Each side of a toy robot's head needs a small dark ear that also hides the joint between the head's two halves. It sits on a flat round land 4.2 mm across, with a 1.86 mm hole at its centre through a wall 1.2 to 1.4 mm thick. Children handle the figure, so the ear must stay on and have nothing sharp, and at two a robot the line uses 200,000 a year.

A round part needs no left or right version and no turning to position, which suits hand assembly of so small a piece. It is injection moulded in black ABS and bonded to the head.

The ear is 3.8 mm across, 0.2 mm inside the land's edge all round, so it always sits flat. Its dome rises 1 mm and has no edge to hook a finger under. The rim is 0.45 mm high, enough to mould cleanly.

A peg 1.8 mm across and 1.6 mm long goes through the wall. It centres the ear and sits in both halves of the hole, so it also helps to line them up.

The model, in CadQuery:

```python
"""Ear."""

import math

import cadquery as cq

EAR_D = 3.8
EAR_H = 1
TRIM_PEG_D = 1.8

# Domed top, level at the axis
rim_r = EAR_D / 2 - 0.05
rim_z = 0.45
dome_h = EAR_H - rim_z
dome_r = (rim_r**2 + dome_h**2) / (2 * dome_h)
mid_angle = math.asin(rim_r / dome_r) / 2
dome_mid = (
    dome_r * math.sin(mid_angle),
    EAR_H - dome_r * (1 - math.cos(mid_angle)),
)

result = (
    cq.Workplane("XZ")
    .moveTo(0, EAR_H)
    .lineTo(0, -1.6)
    .lineTo(TRIM_PEG_D / 2 - 0.03, -1.6)
    .lineTo(TRIM_PEG_D / 2, 0)
    .lineTo(EAR_D / 2, 0)
    .lineTo(rim_r, rim_z)
    .threePointArc(dome_mid, (0, EAR_H))
    .close()
    .revolve(360, (0, 0, 0), (0, 1, 0))
)
```
